Air leaves our enclosed pipetting robot through a HEPA filter and then through slots in the roof. This gasket closes the gap between the two, so that cabin air can't slip past the filter when the fan stands still.

The filter is 520 x 210 mm, and its top lies 4 mm below the flat sheet roof. Measured from the filter's centre, the slots reach 233 mm to each side along its length and 88 mm across it; they must stay open. Steel joists stand 0.2 mm from the filter's two ends. The filter is pushed up from below when it is fitted, and changed when it is loaded with dust. Pressure across the gasket stays below 150 Pa. Each machine takes one, so 300 a year.

A 4 mm gap between two flat faces suits a soft ring. Foam 6 mm thick is squeezed to 4 mm, by a third, and so takes up small errors in roof and filter. The pressure, 150 Pa or 0.00015 N/mm², is far too low to push it aside.

The ring is die-cut in one piece from sheet, so there are no joints at the corners to leak. Outside it measures 518 x 208 mm, 1 mm inside the filter's edge all round. That leaves the squeezed foam 1.2 mm before it meets the joists at the ends.

The ring is 11 mm wide, with an opening of 496 x 186 mm. Its inner edge stays 15 mm clear of the slots lengthwise and 5 mm across, so it covers none of them even if it is stuck on slightly out of place.

The model, in build123d:

```python
"""Filter gasket."""

from build123d import *

FILTER = (520, 210, 22)
UP = (0, 0, 1)
RIGHT = (1, 0, 0)
BACK = (0, 1, 0)
CUT, ORIGIN = Mode.SUBTRACT, [(0, 0)]


def pads(w, h, r, points=ORIGIN):
    with BuildSketch() as sketch, Locations(*points):
        RectangleRounded(w, h, r)
    return sketch.sketch


def layer(sketch, axis, a, b, mode=Mode.ADD):
    """Extrudes a sketch from a to b along x (drawn in y, z), y (drawn in x, z) or z."""
    plane, way = {"x": (Plane.YZ.offset(a), RIGHT), "y": (Plane.XZ.offset(-a), BACK), "z": (Plane.XY.offset(a), UP)}[axis]
    extrude(plane * sketch, b - a, dir=way, mode=mode)


thick = 6
inset = 1

with BuildPart() as p:
    layer(pads(FILTER[0] - 2 * inset, FILTER[1] - 2, 2), "z", 0, thick)
    layer(pads(FILTER[0] - 2 * inset - 22, FILTER[1] - 24, 2), "z", 0, thick, CUT)

result = p.part
```
